A spraying drone lands on two straight aluminium skids of 17 mm tube, and each skid end needs something to stand on. From the tube's end, the first obstacle is a plastic tee at 158 mm; it is 21.5 mm across, centred on the tube, and must not touch flat ground. Fully loaded the drone weighs 26.3 kg, so each of the four ends carries about 64 N at rest and more in a hard landing. The part must go on without fasteners and stay on when the drone is dragged out of a van. It meets mud, stones, sun, pesticide and water. We need 4,000 a year.

One rubber sleeve can cushion the landing, close the tube's end and grip by itself. I mould it in EPDM, which stands sun and water well.

The outside is 27.5 mm as moulded and about 28.4 mm when stretched over the tube, so the skid's axis stands 14.2 mm above flat ground and the tee clears it by about 3.4 mm. The wall is 6 mm thick, 5.7 mm once stretched, and that is the cushion.

The bore is 15.5 mm on a 17 mm tube, so the rubber is stretched by 1.5 mm, or 9.7%, and has only friction to hold it. It covers 107 mm of the tube, which gives a long grip and still stops 51 mm short of the tee. The last 3 mm of the bore widen to 17.9 mm, so that it starts on the tube.

The grip sets the bore. A foot whose rim catches on the van's sill must hold about 80 N, even with the drone empty (15.8 kg, friction 0.5). With a modulus of 4 MPa the rubber presses on the tube with 0.16 MPa, which holds about 180 N when wet (friction 0.2), and still about 140 N when a moulding tolerance of ±0.25 mm leaves the bore at its widest. A bore of 16.7 mm would press with only 0.027 MPa and hold about 30 N, and the tolerance could take most of that. The foot is pushed on with soapy water, since dry rubber would grip too hard to slide.

The closed end is 5 mm thick, with a 4 mm hole that lets air out as the sleeve is pushed on. Its outer edge has a 4 mm radius, so that it rides over stones and sills, and the open end has 2.5 mm.

The model, in build123d:

```python
"""Foot. z runs from its closed end along the skid."""

from build123d import *

LEG_D = 17
FOOT_D, FOOT_LONG, FOOT_END = 27.5, 112, 5


def outline(plane, points, radius=0):
    """A polygon with rounded corners; a point's third figure is its own radius."""
    with BuildSketch(plane) as sketch:
        with BuildLine():
            Polyline(*[p[:2] for p in points], close=True)
        make_face()
        for p in points:
            if r := p[2] if len(p) > 2 else radius:
                fillet(sketch.vertices().sort_by_distance(p[:2])[0], r)
    face = sketch.sketch.face()
    return face if face.normal_at().dot(plane.z_dir) > 0 else -face


def spun(points, mode=Mode.ADD):
    """Revolves (radius, z) points about Z."""
    revolve(outline(Plane.XZ, points), Axis.Z, mode=mode)


r, bore = FOOT_D / 2, LEG_D / 2 - 0.75  # the bore is 1.5 under the tube, for its grip
with BuildPart() as part:
    spun([(2, 0), (r, 0, 4), (r, FOOT_LONG, 2.5), (bore + 1.2, FOOT_LONG), (bore, FOOT_LONG - 3), (bore, FOOT_END), (2, FOOT_END)])

result = part.part
```
